A vacuum pump's exhaust port lies behind a plastic cowl, and users want to clamp a hose to it.
- Port: G1/4, threaded 9.5 mm deep, with a 13 × 1.5 O-ring in a recess 16.6 in diameter. The flat face round it is the datum.
- Hose side: KF16 flange to ISO 2861 (30 outside, recess 17.2 × 2.5, 15° back).
- The cowl has a 20 mm hole here, 5.5 to 8 mm ahead of the datum. Higher up, its front stands 39 mm ahead, and the hose clamp has to clear it.
- The cowl is fitted first and comes off for service, so this part is removed often, with a common spanner.
- The hose may be pulled sideways with 100 N.
- Gas: air or helium, sometimes wet.
- 3,000 pumps a year, one each.

Wet exhaust, frequent removal and a sideways pull all point to stainless steel, here 304, turned from bar in one piece.

The flange face stands 59 mm from the seat. That leaves about 15 mm between the flange's back and the cowl's front for the clamp. The 30 mm flange can't pass the cowl's hole, so the adapter goes in from outside; its 19 mm collar does pass, and covers the O-ring's recess.

The weakest section is the thread relief, 11.2 mm outside with a 9 mm bore. A pull of 100 N at 61 mm gives 6,100/80 = 76 MPa there. Tightening adds to that: 5 N·m pulls the relief's 35 mm² with about 1,900 N, or 54 MPa, which makes 130 in all. The steel yields at about 200, which leaves room for the hose's own lever. But 20 N·m, an easy pull on a common spanner, gives about 7,600 N, or 217 MPa, and stretches the neck for good. A common spanner shows no torque, so as drawn the part misses that need. Its bore must shrink from 9 mm to 6, as wide as the drilling that feeds the port. The relief then has 70 mm², and 20 N·m puts 7,600/70 = 109 MPa there; the hose's pull adds 6,100/127 = 48, which makes 157 in all.

Two flats 15 mm across sit just behind the flange, where a spanner reaches them. The threaded end is 7.5 mm long, the first 2 mm of it relief, and ends before the port's floor, so the collar always seats. Rim and recess edges are broken 0.3 mm on the lathe.

The model, in OpenSCAD:

```openscad
// Exhaust adapter.

$fn = 96;

eps = 0.01;
edge = 0.3;

// Male thread: diameter, pitch
g14 = [13.157, 1.337];

kf_d = 30;
kf_rim = 3;
kf_recess = 17.2;
kf_deep = 2.5;
kf_taper = 15;

adapter_l = 59;
adapter_d = 17;
adapter_bore = 9;
adapter_collar = [19, 3];  // diameter, height
adapter_af = 15;
adapter_flats = [-49, -37];
adapter_nose = 7.5;

// A solid of revolution about z, from [diameter, z] points.
module turned(profile) {
    rotate_extrude()
        polygon([for (p = profile) [p[0] / 2, p[1]]]);
}

// Profile of a port's male thread and its relief, up from the shoulder at z = 0.
function spigot(thread, length) =
    let (
        d = thread[0],
        pitch = thread[1],
        root = round((d - 1.45 * pitch) * 10) / 10,
        relief = round(1.5 * pitch * 10) / 10
    )
    [[root, 0], [root, relief], [d, relief], [d, length - (d - root) / 2], [root, length]];

// Profile of the recess, rim and back of a KF16 flange whose face lies at z = -length, from its bore round to its neck.
function kf_flange(length, neck, bore) =
    let (
        floor_z = kf_deep - length,
        recess = [
            [bore, floor_z + edge],
            [bore + 2 * edge, floor_z],
            [kf_recess, floor_z],
            [kf_recess, edge - length],
            [kf_recess + 2 * edge, -length]
        ],
        rim = [[kf_d - 2 * edge, -length], [kf_d, edge - length]],
        back = [
            [kf_d, kf_rim - edge - length],
            for (d = [kf_d - 2 * edge, neck])
                [d, kf_rim + (kf_d - d) / 2 * tan(kf_taper) - length]
        ]
    )
    concat(recess, rim, back);

module flats(across, z0, z1) {
    for (s = [1, -1])
        translate([s * (across / 2 + 5), 0, (z0 + z1) / 2])
            cube([10, 40, z1 - z0], center = true);
}

// Profile of the edge of a collar that seats at z = 0.
function shoulder(d) = [[d, -edge], [d - 2 * edge, 0]];

module adapter() {
    collar = adapter_collar[0];
    high = adapter_collar[1];
    difference() {
        turned(concat(
            kf_flange(adapter_l, adapter_d, adapter_bore),
            [[adapter_d, -high - 2.5], [collar, -high]],
            shoulder(collar),
            spigot(g14, adapter_nose),
            [[adapter_bore, adapter_nose]]
        ));
        flats(adapter_af, adapter_flats[0], adapter_flats[1]);
    }
}

adapter();
```
